- An air-oil separator collects oil at its foot. Compressed air blows this oil back to the compressor's intake, and this part limits how much air goes with it.
- The air comes off a delivery of about 5 m³/min, of which 4.5 are promised.
- Seat: the flat floor of a G1/8 port, 12 mm below the port's face. From the floor an M6 thread runs 9 mm further in, and the oil arrives through it.
- Room above the floor: 8.8 mm across. A tube fitting screwed into the port ends 8 mm below the face, so 4 mm of height is free.
- It must come out for cleaning through the port, once the fitting is removed.
- Pressure: 10 bar before it, about atmospheric behind. Oil and air up to 115 °C.
- One per compressor, 800 a year.

The part is a small screw with a metering hole, turned from C360 brass, which drills cleanly at this size.

The hole is 0.8 mm, or 0.5 mm². Air at its limiting speed passes about 0.2 l/s of free air per mm² and bar absolute, so 0.2 × 0.5 × 11 = 1.1 l/s escapes. That is 66 l/min, or 1.3% of the delivery, well inside the margin over 4.5 m³/min.

A 2.5 mm bore runs through the 7 mm of M6 thread, so the fine drill has only the 3 mm head to pass instead of 10 mm. The thread's relief still has 1 mm of wall round that bore.

The head is 8 mm across: it passes the 8.8 mm port and seats on its floor. At 3 mm high it stays 1 mm clear of the fitting. A slot 1.5 mm wide and 1 mm deep takes a screwdriver through the port, and leaves the metering hole 2 mm long.

The model, in FreeCAD:

```python
"""Scavenge nozzle. Meters the air that carries the separator's oil back to the intake."""

import math
import FreeCAD as App
import Part
from FreeCAD import Vector

UP = Vector(0, 0, 1)
M6 = (6, 1)


def turned(profile):
    """A profile of (radius, height), revolved."""
    points = [Vector(r, 0, z) for r, z in profile]
    face = Part.Face(Part.makePolygon(points + points[:1]))
    return face.revolve(Vector(0, 0, 0), UP, 360)


def threaded_end(thread, shoulder, tip):
    """The corners of a male thread, from the relief at its shoulder to its chamfered tip."""
    radius, way = thread[0] / 2, math.copysign(1, tip - shoulder)
    d, width = thread[0] - round(1.5 * thread[1], 1), math.ceil(1.3 * thread[1])
    relief, rise = shoulder + way * width, way * (radius - d / 2)
    return [(d / 2, shoulder), (d / 2, relief), (radius, relief + rise), (radius, tip - rise), (d / 2, tip)]


nozzle = turned([(1.25, -7), *threaded_end(M6, 0, -7)[::-1], (4, 0), (4, 3 - 0.3), (4 - 0.3, 3), (0.4, 3), (0.4, 0), (1.25, 0)])
nozzle = nozzle.cut(Part.makeBox(1.5, 10, 2, Vector(-0.75, -5, 2)))

result = nozzle
Part.show(result)
```
